- Job: the straight link between the shoulder and elbow joints of a robot arm.
- Datum: the shoulder-end face, on the link's axis.
- At each end it sits on an aluminium flange with a spigot 20 mm long and 80.6 mm across. The first 4 mm at the root are 80.88 mm across, to centre the link and carry earth.
- The flanges' shoulders are 273.3 mm apart.
- Each spigot takes a 5 mm dowel, at 10 and 263.3 mm from the datum, both on the same side.
- Screw heads round both ends leave a room 95 mm across.
- Power and data wires run through the middle.
- Bending: 107 Nm held, 200 Nm when a brake slips. Tilt between the ends under 1 mrad at 107 Nm.
- Workshop dust and splashes.
- 4,000 a year.

Stiffness decides this link, not strength. I take drawn 6061-T6 tube, 86 mm across with a 3 mm wall. Its tilt is 107,000 × 273 / (69,000 × 674,000) = 0.63 mrad. A 2 mm wall on the same bore would only just reach 1 mrad.

Drawn bores aren't true enough for a spigot, so each end is bored to 80.8 mm for 21 mm. That leaves a 0.1 mm glue line round the spigot, while the root land presses in by 0.04 mm on the radius. A short ramp ends each bore, and a 0.4 mm chamfer leads the spigot in.

The bored section is 2.6 mm thick and sees 200,000 / 13,800 = 14.5 MPa, about three times that at the edge of a dowel hole. Both are low for this alloy.

The two 5.1 mm dowel holes go through one wall only. They clock the flanges and back up the bond. The tube is faced to length, drilled and anodised, with the bored ends masked so that the lands make contact.

The part in FreeCAD (millimetres):

```python
"""Upper tube."""

import math
import FreeCAD as App
import Part
from FreeCAD import Vector

UPPER_ARM = 425
LEAD_IN = 0.4
LARGE_PORT = 68.85
UPPER_D, UPPER_WALL = 86, 3
TUBE_NECK = 7
SPIGOT_L = 20  # of the flange at either end
TUBE_SKIM = 0.4
TUBE_DOWEL = (5, 10)  # across, long; clocks the flange and backs up the bond at either end
UPPER_L = UPPER_ARM - 2 * (LARGE_PORT + TUBE_NECK)


def half_section(points):
    """The face of (radius, height) points that a round piece is revolved from."""
    corners = [Vector(r, 0, z) for r, z in points]
    return Part.Face(Part.makePolygon(corners + corners[:1]))


def broken(points):
    """A profile in which each (radius, height, chamfer) corner is cut back along both of its edges."""
    out = []
    for k, (r, z, *size) in enumerate(points):
        for other in (points[k - 1], points[(k + 1) % len(points)]) if size else ():
            run = math.hypot(other[0] - r, other[1] - z)
            out.append((r + (other[0] - r) * size[0] / run, z + (other[1] - z) * size[0] / run))
        if not size:
            out.append((r, z))
    return out


DOWELS_IN_UPPER = [Vector(-UPPER_D / 2, 0, z) for z in (SPIGOT_L / 2, UPPER_L - SPIGOT_L / 2)]


def arm_tube_profile(d, wall, length, spigots):
    """Drawn tube, bored at either end for the spigot of that length."""
    drawn, (low, high) = d / 2 - wall, (spigots[0] + 1, length - spigots[1] - 1)
    bored = drawn + TUBE_SKIM
    return broken([(bored, 0, LEAD_IN), (d / 2, 0), (d / 2, length), (bored, length, LEAD_IN), (bored, high), (drawn, high - TUBE_SKIM), (drawn, low + TUBE_SKIM), (bored, low)])


def upper_tube_profile():
    return arm_tube_profile(UPPER_D, UPPER_WALL, UPPER_L, (SPIGOT_L, SPIGOT_L))


part = half_section(upper_tube_profile()).revolve(Vector(0, 0, 0), Vector(0, 0, 1), 360)
for seat in DOWELS_IN_UPPER:
    part = part.cut(Part.makeCylinder((TUBE_DOWEL[0] + 0.1) / 2, UPPER_WALL + 1, seat, Vector(1, 0, 0)))

result = part
Part.show(result)
```
